- Leads a 7.9 mm plug pin into a copper socket, holds it central and keeps a spring band from coming out.
- Datum: the socket's end face, 18 mm across; depth positive.
- Seat: 12 H7, 4.4 deep, with a 90° countersink 15.2 mm wide at the face.
- Band: lies in a 10 mm bore below the seat, with its top at 4.2 or deeper. Its leaf tips stand at 9.2 mm inside diameter and must be hidden from the pin.
- Resin surrounds the socket, 0.2 below the face; nothing may press on it.
- At most 1 mm may stand above the face.
- Must hold while the pin is pulled, about 70 N, yet come out with a puller.
- Greased, under a rubber elbow outdoors.
- Yearly need: 10,000.

Free-cutting brass is turned from bar, with spigot and bore in one set-up so that the pin runs true to the socket; silver plating follows.

The spigot is 12.03 mm, 0.03 mm tight in its seat, with a 0.3 mm lead-in. It holds by the press alone, so a puller can draw it. A 0.8 mm lip, 22 mm across, stops on the copper and stays 0.2 mm clear of the resin.

The mouth is 14 mm wide and narrows at 45° to an 8 mm bore. That leaves 2 mm of straight guide, and its edge covers the leaf tips at 9.2 mm. Outside, the neck follows the same slope, from 14.8 mm under the lip, so the wall stays sound behind the flare and clears the countersink. The ring is 5 mm long overall and ends 4.2 mm deep, just above the band.

The model, in build123d:

```python
"""Mouth ring. Z points out of the socket from the lip's outer face; the socket's end face, the brief's datum, lies at -LIP_H."""

from build123d import *

LIP_D, LIP_H, LIP_R, MOUTH_D = 22, 0.8, 0.5, 14  # the lip seats on the copper socket, clear of the resin
MOUTH_L, BORE_D = 5, 8  # the reamed bore guides the 7.9 pin above the band
PRESS_D, PRESS_TIGHT, FUNNEL_D, LEAD_IN = 12, 0.03, 14.8, 0.3


def turned(*outline):
    """A solid about Z, from corners (radius, height) or (radius, height, edge radius)."""
    with BuildPart() as solid:
        with BuildSketch(Plane.XZ) as half:
            with BuildLine():
                Polyline([corner[:2] for corner in outline], close=True)
            make_face()
            for r, z, edge in (corner for corner in outline if len(corner) == 3):
                fillet(half.vertices().sort_by_distance((r, z, 0))[0], edge)
        revolve(axis=Axis.Z)
    return solid.part


spigot, funnel = (PRESS_D + PRESS_TIGHT) / 2, FUNNEL_D / 2
with BuildPart() as ring:
    add(turned((0, -MOUTH_L), (spigot - LEAD_IN, -MOUTH_L), (spigot, LEAD_IN - MOUTH_L), (spigot, spigot - funnel - LIP_H),
               (funnel, -LIP_H), (LIP_D / 2, -LIP_H), (LIP_D / 2, 0, LIP_R), (0, 0)))
    CounterSinkHole(BORE_D / 2, MOUTH_D / 2, counter_sink_angle=90)

result = ring.part
```
